A roller chain pulls one slide of a telescopic fork along by a straight row of teeth under that slide. Heights count down from the floor of a slot in the slide's underside.

- The slot is 9.2 mm wide and runs the slide's full 1,300 mm.
- Chain 10B: pitch 15.875 mm, rollers 10.16 mm, 9.65 mm between inner plates. Its pitch line lies at 22 mm, and the guide under it begins at 27.6 mm.
- The chain is straight for 480 mm each side of its middle. The slide travels 850 mm either way from there and must stay in mesh.
- Eleven M5 screws come down through the slide, 125 mm apart about its middle.
- Two 5 mm spring pins, 56 mm each side of the middle, reach 8 mm below the slot's floor.
- Driving force: up to 6.5 kN, both ways.
- Yearly need: 240.

The teeth are a flat profile of constant thickness, which suits laser cutting. I cut the rack from 42CrMo4 plate and grind its sides to 9.1 mm, so that it fits both the slot and the space between the chain's plates.

It is 81 pitches long, 1,286 mm. At full travel 643 − (850 − 480) = 273 mm still lies over the straight chain, about 17 rollers. The teeth reach 3.5 mm past the pitch line and clear the guide by 2.1 mm. A 1 mm bevel over 4 mm on both sides leads them in between the plates as the slide returns.

The back is tapped for the M5 screws, which hold the rack up. The two spring pins take the drive, 3.25 kN each. The slot keeps the long, thin bar straight, so it needs no flange. Oil is the only finish, since a coating would wear off the teeth.

CAD program (CadQuery, mm):

```python
"""Chain rack. Along x, its pitch line on y = 0, its teeth toward -y."""

import math
import cadquery as cq

THREAD = {4: 0.7, 5: 0.8, 6: 1, 8: 1.25, 10: 1.5, 12: 1.75}
TAP_DRILL = {4: 3.3, 5: 4.2, 6: 5, 8: 6.8, 10: 8.5, 12: 10.2}
CHAIN_10B = (15.875, 10.16, 9.65, 14.7, 1.7, 9.1)
SEAT_PLAY, TOOTH_TIP = 0.1, 3.5
SIDE_RELIEF, SIDE_RELIEF_H = 1, 4  # leads a tooth in between the plates
UPPER_RUN_Z = 241
MID_CEILING = 261
CHAIN_RACK_Y = 40.5 * CHAIN_10B[0]
CHAIN_RACK_SCREW_Y = [125 * k for k in range(-5, 6)]
CHAIN_RACK_TAP = 10
CHAIN_RACK_SUNK = 2
CHAIN_RACK_PIN = 5
CHAIN_RACK_PIN_DEPTH = 9
CHAIN_RACK_PIN_Y = 56


def roller_gap(chain):
    """Half the gap round a roller at the origin, open toward -y: the seat's radius, where it ends, and the end of the straight flank."""
    seat, lean = chain[1] / 2 + SEAT_PLAY, math.radians(18)
    ex, ey = seat * math.cos(lean), seat * math.sin(lean)
    ty = -(TOOTH_TIP + 0.5)
    return seat, (ex, ey), (ex + (ey - ty) * math.tan(lean), ty)


CHAIN_RACK_GAPS = 2 * int(CHAIN_RACK_Y / CHAIN_10B[0]) + 1
CHAIN_RACK_BACK = MID_CEILING + CHAIN_RACK_SUNK - UPPER_RUN_Z

half = CHAIN_10B[5] / 2
rack = (
    cq.Workplane("YZ")
    .polyline([
        (-TOOTH_TIP, half - SIDE_RELIEF),
        (SIDE_RELIEF_H - TOOTH_TIP, half),
        (CHAIN_RACK_BACK, half),
        (CHAIN_RACK_BACK, -half),
        (SIDE_RELIEF_H - TOOTH_TIP, -half),
        (-TOOTH_TIP, -half + SIDE_RELIEF),
    ])
    .close()
    .extrude(CHAIN_RACK_Y, both=True)
)

seat, (ex, ey), (tx, ty) = roller_gap(CHAIN_10B)
gap = (
    cq.Workplane("XY")
    .moveTo(ex, ey)
    .threePointArc((0, seat), (-ex, ey))
    .lineTo(-tx, ty)
    .lineTo(tx, ty)
    .close()
    .extrude(CHAIN_10B[5], both=True)
    .val()
)
gaps = (
    cq.Workplane("XY")
    .rarray(CHAIN_10B[0], 1, CHAIN_RACK_GAPS, 1)
    .eachpoint(lambda loc: gap.moved(loc))
)
rack = rack.cut(gaps)

# Blind threads, drilled three pitches deeper.
back = cq.Workplane("ZX", origin=(0, CHAIN_RACK_BACK, 0))
screws = [(0, x) for x in CHAIN_RACK_SCREW_Y]
result = (
    rack.copyWorkplane(back)
    .pushPoints(screws)
    .hole(TAP_DRILL[5], CHAIN_RACK_TAP + 3 * THREAD[5])
    .copyWorkplane(back)
    .pushPoints(screws)
    .hole(5, CHAIN_RACK_TAP)
    .copyWorkplane(back)
    .pushPoints([(0, -CHAIN_RACK_PIN_Y), (0, CHAIN_RACK_PIN_Y)])
    .hole(CHAIN_RACK_PIN, CHAIN_RACK_PIN_DEPTH)
)
```
